- Climbs a fixed rack and so raises a small lift.
- Datum: the shaft axis, at the middle of the rack's width.
- Rack: ABS, module 1, 20 degrees, 8 mm wide. Pitch line 10 mm from the axis, tooth tips at 9, roots at 11.25.
- Shaft: a cross, 7.1 mm over its arms, which are 2 thick. It must slide in by hand and drive the gear.
- Along the shaft there is a collar face at 5.2 on one side and a plate face at 5.1 on the other; these two keep the gear in place.
- A beam passes 15 mm from the axis.
- Stall: 15.2 N at the teeth, 152 mN m. Unloaded speed 51 rpm, dry.
- Yearly number: 20,000.

The rack's module and pitch line settle 20 teeth. Acetal slides well on ABS without grease and moulds to final form.

The teeth are 8 wide, like the rack. At stall the root sees about 15.2 / (8 x 1 x 0.32) = 6 MPa, so strength is not the problem; even wall thickness is. A solid gear would sink, so I core a ring from each side down to a 1.6 web. That leaves about 1.45 of rim under the teeth and a 10.6 hub.

The socket is a cross, 7.2 over its arms and 2.1 wide, so it slides on with 0.1 of play and the arms carry the torque. The hub wall outside it is 1.7. Bevelled mouths at both ends help a child to find the shaft.

The hub is 9.8 long in a space of 10.3, so it runs free between collar and plate, and the teeth stay in line with the rack. Tooth corners are bevelled by 0.7 at both faces. The gear fits either way round.

The part in build123d (millimetres):

```python
"""Pinion."""

from math import acos, cos, degrees, pi, radians, tan
from build123d import *

PITCH = 10
PLAY = 0.2  # between neighbouring pieces
SECTION = PITCH - PLAY  # length of the hub
DRAFT = 0.75
BORE = 7.3  # hole in the plate, in which the shaft turns
LEAD_IN = 0.3
ARM = 2  # thickness of the arms of every cross
SHAFT_D = BORE - PLAY
SOCKET_PLAY = 0.1
PRESSURE_ANGLE = 20
MODULE = 1
BACKLASH = 0.2
PINION_TEETH = 20
PINION_R = MODULE * PINION_TEETH / 2
PINION_HUB, PINION_RIM, PINION_WEB, PINION_CHAMFER = 10.6, 14.6, 1.6, 0.7
FACE = 8


def level(z):
    return Plane.XY.offset(z)


def turned(*profile):
    """A solid of revolution about Z through points (radius, z), closed along the axis."""
    with BuildPart() as body:
        with BuildSketch(Plane.XZ):
            with BuildLine():
                Polyline((0, profile[0][1]), *profile, (0, profile[-1][1]), close=True)
            make_face()
        revolve(axis=Axis.Z)
    return body.part


def boss(d, z0, z1, angle=DRAFT):
    """A round of diameter d at z0 that narrows by its draft toward z1."""
    return turned((d / 2, z0), (d / 2 - abs(z1 - z0) * tan(radians(angle)), z1))


def cross(span, arm):
    with BuildSketch() as section:
        Rectangle(span, arm)
        Rectangle(arm, span)
    return section.sketch


def cross_socket(z0, z1):
    """Slides on the cross shaft and is keyed by its arms."""
    with BuildPart() as socket:
        with BuildSketch(level(z0)):
            add(cross(PITCH, ARM + SOCKET_PLAY))
            Circle((SHAFT_D + SOCKET_PLAY) / 2, mode=Mode.INTERSECT)
        extrude(amount=z1 - z0)
    return socket.part


def socket_lead_in(face, way):
    return turned((ARM + LEAD_IN, face), (ARM - 2 * LEAD_IN, face + way * 3 * LEAD_IN))


def gear(module, teeth, backlash, shift=0.0, addendum=1.0):
    """Involute outline with a tooth on +X."""
    angle, r = radians(PRESSURE_ANGLE), module * teeth / 2
    base, root, top = r * cos(angle), r + module * (shift - 1.25), r + module * (shift + addendum)
    start = max(base, root)

    def flank(radius, side):
        here = acos(min(base / radius, 1))
        half = (module * (pi / 2 + 2 * shift * tan(angle)) - backlash / 2) / (2 * r) + tan(angle) - angle - tan(here) + here
        return Vector(radius, 0).rotate(Axis.Z, side * degrees(half))

    with BuildLine() as tooth:
        for side in (-1, 1):
            ThreePointArc(*(flank(radius, side) for radius in (start, (start + top) / 2, top)))
            if root < base:
                Line(flank(root, side), flank(base, side))
        ThreePointArc(flank(top, -1), (top, 0), flank(top, 1))
        ThreePointArc(flank(root, 1), Vector(root, 0).rotate(Axis.Z, 180 / teeth), flank(root, -1).rotate(Axis.Z, 360 / teeth))
    outline = Face(Wire([edge.rotate(Axis.Z, 360 * i / teeth) for i in range(teeth) for edge in tooth.edges()]))
    return outline if outline.normal_at().Z > 0 else -outline


top = PINION_R + MODULE
with BuildPart() as pinion:
    extrude(gear(MODULE, PINION_TEETH, BACKLASH), amount=FACE / 2, both=True)
    add(turned((top - PINION_CHAMFER, -FACE / 2), (top + PINION_CHAMFER, 2 * PINION_CHAMFER - FACE / 2), (top + PINION_CHAMFER, FACE / 2 - 2 * PINION_CHAMFER), (top - PINION_CHAMFER, FACE / 2)), mode=Mode.INTERSECT)
    for way in (-1, 1):
        add(boss(PINION_RIM, way * FACE / 2, way * PINION_WEB / 2), mode=Mode.SUBTRACT)
        add(boss(PINION_HUB, 0, way * SECTION / 2))
    add(cross_socket(-SECTION / 2, SECTION / 2), mode=Mode.SUBTRACT)
    add([socket_lead_in(way * SECTION / 2, -way) for way in (-1, 1)], mode=Mode.SUBTRACT)

result = pinion.part
```
